- Purpose: stiffen the rear window opening of a drill rig's cab and carry the glass, a camera and a wiper.
- Datum: the centre of the window.
- The cab wall behind is 5 mm steel sheet, flat for 770 to each side, with an opening of 1,340 × 580 and corners of 40. The roof's edge is 440 up and stands 35 out from the wall, and an air conditioner's flange begins 340 down.
- The pane is laminated glass, 1,384 × 624 × 8, bonded on from outside.
- The camera, 220 × 56, on a 40 mm round foot 12 high, sits 355 up on the centre line. The wiper's motor, 90 × 56, sits 355 up and 300 to the right. Both have corners of 10. Each has one M8 stud, 9 long, and its lead plugs into the stud's end through a 60 mm hole in the cab wall behind.
- Shaking from drilling; water and dust.
- 30 a year.

A 5 mm wall is too thin for an M8 stud 9 long, and it would flex round so large an opening. So a second plate goes on outside: S355, 10 thick, laser-cut in one piece, welded on and painted black. Tapped M8 holes at the camera's and the wiper's places then take the whole stud.

The opening is 1,340 × 580, with corners of 40. That leaves the glass 22 of bonding all round, on one flat face.

The outside measures 1,520 × 740. It stays 10 inside the flat part of the wall at each side and 10 above the air conditioner. The border is uneven on purpose: 40 below, which holds the bond and a weld, and 120 above, where camera and wiper stand clear of the pane. The wiper's motor ends 30 above the glass.

The wiper is screwed in by turning it, and its motor's corners swing 49 from the stud. At the brief's 355 there are only 43 to the pane's edge: the corners strike a bonded pane by 6, and the wiper can't be fitted or changed with the glass in. So its hole stands 15 higher than the brief has it, at 370. The corners then pass 9 above the pane and 21 below the roof's edge, and the hole in the cab wall still lies behind the stud.

The camera can't be turned in like that. Its corners swing 112 from the stud, with only 85 to the roof's edge, and its body begins 22 out from the wall, where the roof reaches 35. As drawn it strikes the roof by 27. A hole low enough to clear the roof would put the foot on the pane, so the camera must be bought with a foot that turns in its body and is screwed in while the body stays level.

The model, in FreeCAD:

```python
"""Rear window frame, drawn lying: from the window's centre x runs to the right, y up and z outward from the cab wall. The pane's own z is its height above the ground."""

import FreeCAD as App
import Part
from FreeCAD import Vector

WALL_T = 10
REAR_PANE = (1340, 580, 3330)  # the opening: width, height, z
CAMERA_UP = 355
WIPER_AT = (300, 370)  # its motor's corners clear the bonded pane as it is screwed in


def block(x0, x1, y0, y1, z0, z1, r):
    """A box whose upright edges are rounded by r."""
    box = Part.makeBox(x1 - x0, y1 - y0, z1 - z0, Vector(x0, y0, z0))
    upright = [e for e in box.Edges if abs(e.CenterOfMass.z - (z0 + z1) / 2) < 1e-3]
    return box.makeFillet(r, upright)


def holes(d, start, end, at):
    return [Part.makeCylinder(d / 2, end - start, Vector(x, y, start)) for x, y in at]


width, height = REAR_PANE[:2]
piece = block(-760, 760, -330, 410, 0, WALL_T, 50)
piece = piece.cut(block(-width / 2, width / 2, -height / 2, height / 2, -20, 20, 40))
for hole in holes(8, 0, WALL_T, at=[(0, CAMERA_UP), WIPER_AT]):
    piece = piece.cut(hole)

result = piece
Part.show(result)
```
